- Purpose: a platform for a satellite receiver with built-in compass, on top of a drone's mast.
- Datum: the mast's axis and its upper end. The mast is an aluminium rod of 5 mm.
- The receiver is a disc, 62 mm across and 48 g, with a flat underside. A foam pad of 20 x 20 x 1 mm sticks it down, centred on the axis.
- It has to sit square to the mast, and must not shake loose.
- Nothing magnetic.
- Keep it light, as it stands high on a folding joint.
- Outdoors, dry. 3,000 a year.

The pad measures 28.3 mm across its corners, so a disc of 36 mm supports all of it and leaves a margin for placing it by hand. It stays hidden under the 62 mm receiver.

Disc and socket share one axis, which makes this a turned part. Facing the disc and boring the socket on that axis keeps the receiver square to the mast. 6061-T6 is light and does not affect the compass.

The disc is only 2 mm thick. Below it, a cone leads into a stem of 8 mm, so the load of the disc reaches the stem without a sharp corner. The stem has a blind bore of 5.1 mm, 10 mm deep. That gives the glue 3.14 x 5 x 10 = 157 mm² on the rod, ample for 48 g. The total height is 14 mm. The stem's end and the disc's lower rim have chamfers of 0.4 mm. The disc's upper rim and the bore's mouth are drawn sharp, so the drawing has to ask for both to be deburred. The surface stays bare.

The model, in CadQuery:

```python
"""Mast cap."""

import cadquery as cq

MAST_D = 5
MAST_CAP_D, MAST_CAP_H, MAST_CAP_DEPTH = 36, 14, 10

MAST_CAP_SECTION = [(3.6, 0), (4, 0.4), (4, MAST_CAP_H - 4), (6, MAST_CAP_H - 2), (MAST_CAP_D / 2 - 0.4, MAST_CAP_H - 2), (MAST_CAP_D / 2, MAST_CAP_H - 1.6), (MAST_CAP_D / 2, MAST_CAP_H)]


def make_mast_cap():
    """z = 0 is the stem's open end; the mast's upper end meets the bore's floor at z = 10."""
    piece = (
        cq.Workplane("XZ")
        .polyline([(0, 0), *MAST_CAP_SECTION, (0, MAST_CAP_H)])
        .close()
        .revolve(360, (0, 0), (0, 1))
    )
    bore = cq.Workplane("XY").circle((MAST_D + 0.1) / 2).extrude(MAST_CAP_DEPTH)
    return piece.cut(bore)


result = make_mast_cap()
```
